This part divides a flywheel cabinet: the flywheel below, its power converter and controls above.

- Datum: the middle screw in the front rail; x to the right, y to the back.
- Frame: two rails 38 mm wide, at y = 0 and 678, with M6 rivet nuts at x = 0 and ±270. Clear width 672 mm, depth 716 mm.
- Converter: about 45 kg (estimate). Its panel stands across the full width at y = 498, with a flange down each side, until it is screwed to the frame.
- Air: up to 740 m³/h rises into the heat sinks' duct, 480 x 62 mm, centred at (-70, 532). Some must reach the controls round (-280, 160).
- Three motor cables, one a phase, 600 Hz, up to 900 A: at y = 253, x = -232, -70 and 92. Their lugs, 26 mm wide, are already on. A two-part clamp, 410 x 71 mm, holds them, with four M4 screws at 390 x 50 mm.
- Looms: 40 mm grommets at (-290, 343) and (-279, 415); 20 mm ones at (234, 463) and (-308, 80).
- Busbars: two supports, 140 x 32 mm, at (240, 203) and (240, 393), each on two M6 screws 18 mm apart in x.
- Wiring: a duct on M4 screws at (-172, 167) and (28, 167); a cable clip on an M4 screw at (-258, 26); push-in tie mounts, for 4.8 mm holes, at (-140, 31), (-140, 91), (-215, 91), (-222, 118), (-229, 167), (-180, 198) and (-235, 588).
- Earth: an M8 screw at (235, 102).
- Indoors, 300 a year.

Air, cables and looms all cross this level, so the shelf is one laser-cut sheet with every opening in it. It is 1.9 mm galvanised steel, 670 x 712 mm, held by six M6 screws in 7.5 mm holes that allow for the welded frame.

- **Folds:** each side is turned down by 15 mm, under the converter's side flanges. Even without its openings, a flat sheet would sag by 441 x 161² x 479² / (3 x 210,000 x 383 x 640) = 17 mm. The folds stop 5 mm short of the rails.
- **Heat sink air:** the opening is 460 x 56 mm, inside the duct's outline. Even the full 740 m³/h passes it at 8 m/s.
- **Controls' air:** 30 slots of 25.4 x 6.35 mm.
- **Motor cables:** one opening of 368 x 44 mm serves all three phases. With a hole for each, the steel round every cable would be magnetised at 600 Hz and heat up. The lugs also pass through it.
- **Looms:** two holes of 40 mm and two of 20 mm take the grommets.

The model, in CadQuery:

```python
"""Shelf. The origin is on the sheet's underside, 323 mm behind the middle screw in the front rail: y is 323 less here than in the brief."""

import cadquery as cq

MEDIUM = 1.9
CLEAR = {3: 3.4, 4: 4.5, 5: 5.5, 6: 6.6, 8: 9, 10: 11, 12: 13.5, 16: 17.5}
CLINCH = {3: (4.2, 6.3, 1.5), 4: (5.4, 7.9, 2), 5: (6.4, 8.7, 2), 6: (8.7, 11, 4)}  # clinch nuts: shank, across, high
PANEL_HOLE = 7.5  # M6 with play for the welded frame
DEPTH = 762
DOOR_Y = -DEPTH / 2
DOOR_DEEP = 28
SLOT = (25.4, 6.35)
SLOT_PITCH = (31.75, 12.7)
HINGE_K = 11
CLINCH_HOLE = CLINCH[4][0]
TUBE = 38.1
HALF = 374.5
INNER, POST = HALF - TUBE, HALF - TUBE / 2
FRONT = DOOR_Y + DOOR_DEEP + HINGE_K
FRONT_POST, MID_Y, FRAME_D = FRONT + TUBE / 2, (FRONT + HALF) / 2, HALF - FRONT
NUT_HEAD = 1.5
BAY = INNER - NUT_HEAD
RAIL_HOLES = (-270, 0, 270)
CLEAT_Y = -70
CLEAT_SCREWS = (390, 50)
SHELF_TRUNK = (-72, -156)
HARNESS_AT, POWER_HOLE_AT, FRONT_HOLE_AT, HARNESS_HOLE = (-290, 20), (-279, 92.5), (-308, -242.5), 40  # sensors; coils and pump; vacuum line and door switch
SHELF_CLIP = (-258, -297)
DOOR_PLUG_AT = (-190, -292)
SHELF_TIES, SHELF_DUCT_TIE = [(-140, DOOR_PLUG_AT[1]), (-140, -232), (-215, -232)], (-229, SHELF_TRUNK[1])
UPPER_COIL_TIE = (-235, 265)
VACUUM_TIES = [(-180, -125), (-222, -205)]
CONTROL_VENTS, CONTROL_VENTS_AT = (3, 10), (-280, -163)
SHELF_EARTH = (235, -221)
CONVERTER_Y = 175
PHASE_MID, PHASE_PITCH = -70, 162
DUCT_W = 480
BRAKE_GROMMET = (234, 140)
BRAKE_HOLE = 20
GEAR_AT = (240, -145, 1490)
BRACE_SCREWS = (18, 0, 2, 1)
BRACE_AT = [(GEAR_AT[0], y) for y in (-120, 70)]
TRUNK_SCREWS = (-100, 100)
TIE_HOLE = 4.8


def grid(dx, dy, nx=2, ny=2, at=(0, 0)):
    return [(at[0] + (i - (nx - 1) / 2) * dx, at[1] + (j - (ny - 1) / 2) * dy) for i in range(nx) for j in range(ny)]


def slab(w, h, at, r):
    return cq.Workplane("XY").pushPoints([at]).rect(w, h).extrude(MEDIUM).edges("|Z").fillet(r)


def arch(w, length, high, r):
    """Block standing at the foot of the flanges, with its two top edges along y rounded."""
    return (
        cq.Workplane("XY", origin=(0, MID_Y, -15))
        .box(w, length, high, centered=(True, True, False))
        .edges("|Y").edges(">Z").fillet(r)
    )


SHELF_SCREWS = [(x, y) for x in RAIL_HOLES for y in (FRONT_POST, POST)]
BRACE_NUTS = [p for at in BRACE_AT for p in grid(*BRACE_SCREWS, at)]
SHELF_TRUNK_SCREWS = [(SHELF_TRUNK[0] + x, SHELF_TRUNK[1]) for x in TRUNK_SCREWS]

edge = BAY - MEDIUM
length = FRAME_D - 2 * TUBE - 10
folded = arch(2 * BAY, length, 15 + MEDIUM, 2 * MEDIUM).cut(arch(2 * edge, length, 15, MEDIUM))

shelf = (
    slab(2 * BAY - 12, FRAME_D - 4, (0, MID_Y), 3)
    .union(folded)
    .cut(slab(DUCT_W - 20, 56, (PHASE_MID, CONVERTER_Y + 35), 5))  # air to the heat sinks
    .cut(slab(2 * PHASE_PITCH + 44, 44, (PHASE_MID, CLEAT_Y), 5))  # one opening for all three phases
)

# air to the controls
shelf = shelf.pushPoints(grid(*SLOT_PITCH, *CONTROL_VENTS, CONTROL_VENTS_AT)).slot2D(*SLOT).cutBlind(MEDIUM)

for d, at in [
    (HARNESS_HOLE, [HARNESS_AT, POWER_HOLE_AT]),
    (BRAKE_HOLE, [BRAKE_GROMMET, FRONT_HOLE_AT]),
    (TIE_HOLE, [*SHELF_TIES, SHELF_DUCT_TIE, UPPER_COIL_TIE, *VACUUM_TIES]),
    (PANEL_HOLE, SHELF_SCREWS),
    (CLEAR[4], grid(*CLEAT_SCREWS, at=(PHASE_MID, CLEAT_Y))),
    (CLINCH_HOLE, [*SHELF_TRUNK_SCREWS, SHELF_CLIP]),
    (CLINCH[6][0], BRACE_NUTS),
    (CLEAR[8], [SHELF_EARTH]),
]:
    shelf = shelf.pushPoints(at).circle(d / 2).cutBlind(MEDIUM)

result = shelf
```
